A drilling robot stands on this part in halls with ordinary concrete slabs. It spreads the load, so that no foundation is needed.

- Datum: centre of the top face.
- A frame lies on top, 1,190 mm square with a 700 mm hole. Twelve M20 screws come through it at (±200, ±425), (±425, ±200) and (±365, ±365), and reach 36 mm below the top face.
- Arm, frame and payload weigh about 1,500 kg and tilt the part with 12,000 N m at rest, in any direction. It should not tip even before it is anchored.
- The slab takes resin anchors up to M20. Nothing may stand proud under the frame.
- Four camera targets, 80 mm square, lie on top, well apart. Each has one M6 screw, 8 mm from its middle toward −y, that reaches 12 mm down.
- At most 2 m square and 1,400 kg.
- 50 a year, indoors.

The part needs mass and width more than strength, so it is plain S235 plate, plasma-cut, drilled in a jig and painted.

At 1,800 mm square and 50 mm thick it weighs 1,270 kg. With the 1,500 kg on it, 2,770 × 9.81 × 0.9 m gives about 24,500 N m against tipping, twice the static moment. The anchors are there for the moving arm.

The 50 mm also holds the M20 threads. The screws engage over 36 mm, 1.8 diameters, and end 14 mm above the floor. The threads go right through, which makes them easy to tap.

Four 22 mm anchor holes lie at (±520, ±120), under the frame, with 42 mm countersinks so that the heads end flush. The target threads are set out from (±828, ±828), which leaves 32 mm between each target and the plate's edges.

The model, in build123d:

```python
"""Floor plate. The origin is the centre of the underside; the brief's datum, the centre of the top face, lies at z = 50."""

import math
from collections import namedtuple
from build123d import *

PLATE, PLATE_T = 1800, 50
PITCH = {3: 0.5, 4: 0.7, 5: 0.8, 6: 1, 8: 1.25, 10: 1.5, 12: 1.75, 16: 2, 20: 2.5}
TAP_DRILL = {3: 2.5, 4: 3.3, 5: 4.2, 6: 5, 8: 6.8, 10: 8.5, 12: 10.2, 16: 14, 20: 17.5}


def corners(x, y):
    return [(x, y), (-x, y), (-x, -y), (x, -y)]


SIDE_BOLTS = corners(200, 425) + corners(425, 200)
CORNER_BOLTS = corners(365, 365)
TILE_AT = 828
TILE_SCREW = (0, -8)


def facing(way, x=0, y=0, z=0):
    """A work plane at a point, looking along "+X", "-Y" and so on."""
    normal = [(way[1] == axis) * (1 if way[0] == "+" else -1) for axis in "XYZ"]
    return Plane((x, y, z), x_dir=(0, 1, 0) if way[1] == "X" else (1, 0, 0), z_dir=normal)


def turned(profile, plane=Plane.XY):
    """A profile of (radius, height) revolved about the plane's normal. A list of three points in it is an arc, a longer one a spline."""
    with BuildPart() as part:
        with BuildSketch(Plane.XZ):
            with BuildLine():
                runs = [p if isinstance(p, list) else [p] for p in profile]
                for run, following in zip(runs, runs[1:] + runs[:1]):
                    if len(run) == 3:
                        ThreePointArc(*run)
                    elif len(run) > 3:
                        Spline(*run)
                    if math.dist(run[-1], following[0]) > 1e-6:
                        Line(run[-1], following[0])
            make_face()
        revolve(axis=Axis.Z)
    return part.part.moved(plane.location)


def slab(sketch, z0, z1, plane=Plane.XY):
    with BuildPart() as part:
        with BuildSketch(plane.offset(z0)):
            add(sketch)
        extrude(amount=z1 - z0, dir=plane.z_dir)
    return part.part


Drilled = namedtuple("Drilled", "at along d depth tap tap_depth ream sink pitch", defaults=(0, 0, 0, 0, 0))


def plain(plane, points, d, depth, **more):
    return [Drilled(plane.from_local_coords(p), -plane.z_dir, d, depth, **more) for p in points]


def tapped(plane, points, m, depth, through=False):
    return plain(plane, points, TAP_DRILL[m], depth + 3 * PITCH[m], tap=m, tap_depth=depth + 2 * PITCH[m] * through)


def drill(holes):
    """Cuts drilled holes with their points, threads at the major diameter, and countersinks."""
    tools = []
    for h in holes:
        r, wide = (h.ream or h.d) / 2, (h.tap or h.ream or h.d) / 2
        mouth = [(h.sink / 2, -0.01), (h.sink / 2, 0), (wide, h.sink / 2 - wide)] if h.sink else [(wide, -0.01)]
        thread = [(wide, h.tap_depth), (r, h.tap_depth)] if h.tap else []
        tools.append(turned([(0, -0.01), *mouth, *thread, (r, h.depth), *[(h.d / 2, h.depth)] * bool(h.ream), (0, h.depth + 0.3 * h.d)], Plane(h.at, z_dir=h.along)))
    add(tools, mode=Mode.SUBTRACT)


def rounded_box(w, h, r, x=0, y=0):
    with BuildSketch() as sketch:
        with Locations((x, y)):
            RectangleRounded(w, h, r)
    return sketch.sketch


TILE_PLACES = corners(TILE_AT, TILE_AT)
PLATE_ANCHORS = corners(520, 120)  # for resin anchors, under the frame


def floor_plate_holes():
    top = facing("+Z", z=PLATE_T)
    holes = tapped(top, SIDE_BOLTS + CORNER_BOLTS, 20, PLATE_T, through=True) + tapped(top, [(x + TILE_SCREW[0], y + TILE_SCREW[1]) for x, y in TILE_PLACES], 6, 14)
    return holes + plain(top, PLATE_ANCHORS, 22, PLATE_T + 2, sink=42)


with BuildPart() as part:
    add(slab(rounded_box(PLATE, PLATE, 4), 0, PLATE_T))
    drill(floor_plate_holes())

result = part.part
```
